Under a small warehouse robot there is a round service hole, 130 mm across, in a steel floor plate. A cable harness hangs just above it. Please design the lid that keeps the harness off the floor and the dirt out.

The plate's underside is 26 mm above the floor, and has four M4 threads on a 146 mm circle around the hole. The skirt's hem hangs 20 mm above the floor, and nothing on the lid may stand lower than that. The lid bears no load but the harness resting on it. With the robot raised and propped, a fitter lying on the floor takes it off with one hand. Twenty a year.

Only 6 mm lie between the plate's underside and the hem, so the lid must be flat and its screw heads low. I make it a plain disc of 2 mm aluminium 5052, laser-cut. With button heads 2.2 mm high it ends 21.8 mm above the floor.

The disc is 160 mm across and overlaps the hole by 15 mm all round. That puts the 146 mm screw circle near the middle of the overlap: 8 mm from the hole's edge and 7 mm from the rim. The four holes are 4.5 mm, so the lid needs no careful lining up from below. Aluminium keeps it light in one hand. Its edges are tumbled, since they are gripped without being seen, and it is anodised.

The model, in CadQuery:

```python
"""Service cover. The origin is on the floor, under the middle of the robot's base; z points up."""

import cadquery as cq

WAIST_X = 60  # the service hole's centre, behind the middle of the base
CLEAR = {3: 3.4, 4: 4.5, 5: 5.5, 6: 6.6, 8: 9}  # clearance holes, ISO 273 medium
FLOOR_Z = 26
SERVICE_COVER, SERVICE_SCREWS = (160, 2), (146, 4)  # it keeps the harness off the floor

d, thickness = SERVICE_COVER
bolt_circle, count = SERVICE_SCREWS

cover = (
    cq.Workplane("XY", origin=(WAIST_X, 0, FLOOR_Z))
    .circle(d / 2)
    .extrude(-thickness)
    .polarArray(bolt_circle / 2, 0, 360, count)
    .circle(CLEAR[4] / 2)
    .cutBlind(-thickness)
)

result = cover
```
